On a camera crane, a steel box tube carrying the counterweights slides inside the beam and must lock at any position. Three M8 screws come up through the beam's floor and through a 21 mm wide slot along the tube's 5 mm floor. Your piece lies inside the tube, on top of that floor, and the screws pull it down to clamp tube and beam together.

From the rearmost screw, the others stand 57 and 87 mm forward, all on the centre line. Inside, the tube is 40 mm wide and 70 high; another fitting begins 110 mm forward of the rear screw. The screws reach 11 mm above the tube's floor and are tightened to 10 kN each. With the beam at 45 degrees the tail pulls with 555 N, doubled by jolts. When eased, your piece must stay put while the tube slides under it. Two a year.

Three loose nuts would turn and fall into the slot, so one plate carries all three threads. It is laser-cut from 10 mm steel, then drilled and tapped.

At 38 mm wide it would have 1 mm a side between the tube's walls. But a rolled tube with 5 mm walls has inside corners of about 5 mm radius, and on these so wide a plate would perch, about 2 mm above the floor. So it is 28 mm wide. It lies flat, rests 3.5 mm on each side of the slot, and is kept from turning by its three screws. It is 117 mm long: 15 mm beyond the end screws, and 8 mm short of the next fitting.

Each 10 kN screw bends the plate across the slot. The front screw has only 30 mm of plate to itself, or 22 mm less the hole. Borne at its long edges, a 38 mm plate would take 5,000 N × 19 mm = 95 N m there, or about 259 MPa, which is over the 235 MPa yield. At 28 mm wide it takes 5,000 N × 12.25 mm = 61 N m, or about 167 MPa. The thread is engaged through the full 10 mm.

Three screws press with 30 kN. Even at a friction of 0.15 that holds 4.5 kN, four times the 1.1 kN asked.

CAD program (build123d, mm):

```python
"""Tail nut plate. x runs forward, with the rearmost screw at x = -165; the underside lies on z = 0."""

import math
from build123d import *

TAIL_SCREWS = (-165, -108, -78)
NUT_PLATE_T, NUT_PLATE_W = 10, 28  # lies flat between the tube's rounded inside corners
X = Vector(1, 0, 0)
Y = Vector(0, 1, 0)
Z = Vector(0, 0, 1)
ADD = Mode.ADD
CUT = Mode.SUBTRACT
UP = (Align.CENTER, Align.CENTER, Align.MIN)


def about(size, middle=0):
    return middle - size / 2, middle + size / 2


def outline(points):
    """A closed sketch through (u, v) or (u, v, corner radius)."""
    with BuildSketch(mode=Mode.PRIVATE) as sketch:
        Polygon(*[p[:2] for p in points], align=None)
        for radius in {p[2] for p in points if len(p) > 2 and p[2]}:
            corners = [p[:2] for p in points if p[2:] == (radius,)]
            fillet([v for v in sketch.vertices() if any(math.dist((v.X, v.Y), c) < 1e-6 for c in corners)], radius)
    return sketch.sketch


def prism(points, span, along="z", mode=ADD):
    """An outline, extruded over a span: (x, y) along z, (x, z) along y or (y, z) along x."""
    plane, way = {"z": (Plane.XY, Z), "y": (Plane.XZ, Y), "x": (Plane.YZ, X)}[along]
    sketch = outline(points) if isinstance(points, list) else points
    with Locations(Location()):
        extrude(Pos(way * span[0]) * (plane * sketch), span[1] - span[0], dir=way, mode=mode)


def oblong(u, v, r=0):
    return [(u[0], v[0], r), (u[1], v[0], r), (u[1], v[1], r), (u[0], v[1], r)]


def block(x, y, z, r=0, along="z", mode=ADD):
    """A block between limits, with the edges along one axis rounded."""
    u, v, span = {"z": (x, y, z), "y": (x, z, y), "x": (y, z, x)}[along]
    prism(oblong(u, v, r), span, along, mode)


def pegs(d, points, way, length, mode=ADD):
    with Locations(*[Plane(p, z_dir=way) for p in points]):
        Cylinder(d / 2, length, align=UP, mode=mode)


def holes(d, points, way, depth):
    pegs(d, points, way, depth, CUT)


with BuildPart() as plate:
    block((TAIL_SCREWS[0] - 15, TAIL_SCREWS[-1] + 15), about(NUT_PLATE_W), (0, NUT_PLATE_T), 4)
    holes(8, [(x, 0) for x in TAIL_SCREWS], Z, NUT_PLATE_T)

result = plate.part
```
